- Housing for the bearing on which one finger of a bench-top robot hand turns about a vertical axis.
- Heights count from the deck plate's top face, positions from the turning axis.
- Bearing: four-point, 25 x 41 x 8 mm, lower face at 1.5 mm.
- A loose ring, 40.95 mm outside and 36 mm inside, stands up out of the deck to 1.5 mm. It carries the bearing's outer ring and must also centre the housing.
- The deck has four M3 threads on a 40 mm square.
- The turning hub has a 29 mm collar above the bearing, then a 38 mm flange whose underside is at 14.5 mm.
- Worst load: 18 N at the fingertip, 4.0 N m of tilting at the deck.
- Ten a year, indoors.

Everything depends on the bearing seat being square to the underside, so I mill underside, outline and seat in one set-up from a 6061-T6 block, then turn it over for the top.

The seat is 40.98 mm, a light press on the bearing, and it also fits over the loose ring. It is 9.5 mm deep: 1.5 mm for the ring plus 8 mm of bearing. The outer ring is thus held between the loose ring and a shoulder. The 36 mm bore above makes that shoulder 2.5 mm wide and clears the collar by 3.5 mm.

At 14 mm high, the block stays 0.5 mm under the turning flange. A 50 mm square leaves 4.5 mm of wall at the flats and puts the screws in the corners, where there is more metal. The tilting moment is worst along a diagonal, where it loads one of them with 4.0 / 0.057 = 70 N. Counterbores 3 mm deep bring M3 heads flush.

The model, in CadQuery:

```python
"""Pedestal."""

import cadquery as cq

PLATE_T = 5
FOOT_H = 6
POST_H = 40
FLOOR = FOOT_H + PLATE_T  # top of the bottom plate
DECK = FLOOR + POST_H + PLATE_T  # top of the deck plate above the bench; the solid's underside, at z = 0, lies on it
CLEAR = {2: 2.2, 2.5: 2.8, 3: 3.4, 4: 4.5}  # clearance holes
PEDESTAL_W, PEDESTAL_H, PEDESTAL_CORNER, PEDESTAL_SCREWS = 50, 14, 3.5, 40
PEDESTAL_SINK_D, PEDESTAL_SINK = 6, 3
LEAD_IN = 0.3  # chamfer at the seat's mouth and round the top's outer edge
BEARING_OD = 41
BEARING_W = 8
SEAT_D = BEARING_OD - 0.02
RING_CLEAR_D = 36
RECESS = 1.5
PILOT_H = 3
BEARING_Z = DECK - RECESS + PILOT_H
SEAT_L = BEARING_Z + BEARING_W - DECK


def square(side, x=0):
    return [(x + i * side / 2, j * side / 2) for i in (-1, 1) for j in (-1, 1)]


pedestal = (
    cq.Workplane("XY")
    .box(PEDESTAL_W, PEDESTAL_W, PEDESTAL_H, centered=(True, True, False))
    .edges("|Z")
    .fillet(PEDESTAL_CORNER)
    .faces(">Z")
    .edges()
    .chamfer(LEAD_IN)
    .faces("<Z")
    .workplane()  # seat of the roll bearing
    .cboreHole(RING_CLEAR_D, SEAT_D, SEAT_L)
    .faces("<Z")
    .edges(cq.selectors.RadiusNthSelector(-1))  # mouth
    .chamfer(LEAD_IN)
    .faces(">Z")
    .workplane()
    .pushPoints(square(PEDESTAL_SCREWS))
    .cboreHole(CLEAR[3], PEDESTAL_SINK_D, PEDESTAL_SINK)
)

result = pedestal
```
